An outdoor display case has a bent front window. On each side an upright behind the window's edge ties floor to ceiling and takes the wind from the glass. Six are needed a year.

- Floor and ceiling are steel plates 1,222 mm apart. Heights below are from the floor.
- The outer side lies against the inner face of the case's side wall.
- A folded steel panel and a glazing strip are held to the front by three M5 screws, at 104, 596 and 1,088 mm, 12.5 mm in from the side wall. They are fitted from the front after painting, with no access behind.
- On one side the post is also the keeper of a door lock. The cam turns in a plane 25.1 mm in from the wall's inner face and must bear on the post.
- The door opening should begin no more than 50 mm behind the post's front.
- Wind: 1,050 N rearward, spread over the height.

The lock settles the width: a 25 mm section puts its inner face 0.1 mm from the cam's plane. The depth resists the wind, so I take a standard 25 × 40 × 2.5 mm steel box section, sawn to 1,222 mm and welded in. Bending is 1,050 × 1,222 / 8 = 160 N m. On a section modulus of 2.87 cm³, with the corners rounded, that is 56 MPa, and about 67 MPa at the middle screw hole. S235 has ample reserve, and the 40 mm depth leaves the door its room.

Nobody can hold a nut inside a closed section, and 2.5 mm of wall is thin for an M5 thread. The three front holes are therefore 7 mm, for small-head rivet nuts set after painting. Each is sunk 0.5 mm so that the nut's head lies flush and the panel sits flat. Until then the same holes vent the section during welding.

The part in build123d (millimetres):

```python
"""Front post."""

import math
from collections import namedtuple
from build123d import *

Y = Vector(0, 1, 0)
Z = Vector(0, 0, 1)
RIVET_NUTS = {5: (7, 12), 8: (11, 17)}  # by thread: hole, length
WINDOW_H = 1222
POST_W = 25
POST_D = 40
POST_WALL = 2.5
STRIP_SCREWS = (104, 596, 1088)
Bow = namedtuple("Bow", "x y r")  # a corner that is reached by an arc, anticlockwise if r is positive


def outline(*corners):
    """A face through (x, y) corners; (x, y, r) is rounded."""
    spots, ends, edges = [Vector(c[0], c[1]) for c in corners], [], []
    for k, (corner, b) in enumerate(zip(corners, spots)):
        if len(corner) == 3 and not isinstance(corner, Bow):
            u, v = (spots[k - 1] - b).normalized(), (spots[(k + 1) % len(spots)] - b).normalized()
            half = math.radians(u.get_angle(v)) / 2
            ends.append((b + u * (corner[2] / math.tan(half)), b + (u + v).normalized() * (corner[2] / math.sin(half) - corner[2]), b + v * (corner[2] / math.tan(half))))
        else:
            ends.append((b,))
    for k, (corner, end) in enumerate(zip(corners, ends)):
        a, b = ends[k - 1][-1], end[0]
        if isinstance(corner, Bow):
            rise = abs(corner.r) - math.sqrt(max(corner.r**2 - (b - a).length ** 2 / 4, 0))
            edges.append(Edge.make_three_point_arc(a, (a + b) / 2 + (b - a).normalized().cross(Z) * math.copysign(rise, corner.r), b))
        elif (b - a).length > 1e-6:
            edges.append(Edge.make_line(a, b))
        if len(end) == 3:
            edges.append(Edge.make_three_point_arc(*end))
    face = Face(Wire(edges))
    return face if face.normal_at().Z > 0 else -face


def half_section(*corners):
    """The (radius, z) outline of a turned piece."""
    return Plane.XZ * outline(*corners)


def frame(origin, z_dir, x_dir=None):
    return Location(Plane(origin=origin, x_dir=x_dir, z_dir=z_dir))


def cut_round(points, along, *corners):
    """Takes a turned hollow out of the part in work at each point; its z runs into the part."""
    tool = Solid.revolve(half_section(*corners), 360, Axis.Z)
    add([frame(p, along) * tool for p in points], mode=Mode.SUBTRACT)


def rivet_nut_holes(points, thread, wall, along):
    """Sunk for a rivet nut's small head."""
    r = RIVET_NUTS[thread][0] / 2
    cut_round(points, along, (0, 0), (r + 0.5, 0), (r, 0.5), (r, wall), (0, wall))


def box_section(w, h, wall, r=4):
    with BuildSketch() as section:
        RectangleRounded(w, h, r)
        if r > wall:
            RectangleRounded(w - 2 * wall, h - 2 * wall, r - wall, mode=Mode.SUBTRACT)
        else:
            Rectangle(w - 2 * wall, h - 2 * wall, mode=Mode.SUBTRACT)
    return section.sketch


with BuildPart() as post:
    extrude(box_section(POST_W, POST_D, POST_WALL), WINDOW_H)
    rivet_nut_holes([(0, -POST_D / 2, z) for z in STRIP_SCREWS], 5, POST_WALL, Y)

result = post.part
```
